Please draw the part that holds the upper pivot of an oven's upper door. It lies on the cabinet's roof and reaches forward over the door.

Datum is the pivot axis at roof level; x runs right, y back. The cabinet's front face is at y 44, and a pad under the roof has three M6 threads at x -66, -44 and -22, all at y 98.5. The cabinet's right side is at x 18 and the door's front face at y -16; stay inside both. The door, with the screw heads on its top, ends 1.4 mm below roof level.

A 10 mm pin is pressed into the part and reaches down into the door. The door's weight rests on its lower hinge, so this one only takes sideways pull: 140 N from the 26 kg door, up to 700 N if somebody leans on it open, in any level direction. 300 a year.

All load is level and acts close under the plate, so a flat plate will do.

I use 5 mm 304: bare stainless needs no coating that the pressed pin or the screws would crack. The plate is 90 x 125.5 mm with R8 corners. It ends 13 mm right of and 13 mm in front of the pivot, inside the cabinet's side and the door's face, and leaves 8 mm of metal round the pin.

In the worst direction 700 N acts 108 mm from the middle screw. That is 76 N m, or 76 000 / 5200 = 15 MPa through the screw holes. The outer screws take up to 1.8 kN each, which M6 carries. The pin is pulled some 11 mm below the plate's middle, which adds 700 × 11 / 375 = 21 MPa.

The laser cuts the outline and three 6.6 mm clearance holes. The pin's seat is drilled and reamed, because a laser edge isn't round enough for a press fit. A chamfer on top leads the pin in.

The model, in CadQuery:

```python
"""Top hinge."""

import cadquery as cq

T = 1.5
M6_CLEAR = 6.6
EASE = 0.5  # chamfer on top of the pin's seat
TUBE = 30
PAD = 8
FRAME_Y = (T + PAD + TUBE / 2, 515)
PIVOT_X = 882
PIVOT_Y = -44
PIN_D = 10
HINGE_X = (805, 895)
HINGE_T = 5
HINGE_FRONT = -57
HINGE_R = 8
HINGE_SCREW_X = (816, 838, 860)
TOP_SCREW_Y = FRAME_Y[0] + TUBE
TOP_HINGE_BACK = TOP_SCREW_Y + 14

back = TOP_HINGE_BACK
screw_y = TOP_SCREW_Y

left, right, front = HINGE_X[0] - PIVOT_X, HINGE_X[1] - PIVOT_X, HINGE_FRONT - PIVOT_Y
plate = (
    cq.Workplane("XY")
    .moveTo(left, front)
    .rect(right - left, back - PIVOT_Y - front, centered=False)
    .extrude(HINGE_T)
    .edges("|Z")
    .fillet(HINGE_R)
    .faces(">Z")
    .workplane(origin=(0, 0, HINGE_T))
    .cskHole(PIN_D, PIN_D + 2 * EASE, 90)
    .pushPoints([(x - PIVOT_X, screw_y - PIVOT_Y) for x in HINGE_SCREW_X])
    .hole(M6_CLEAR)
)

result = plate
```
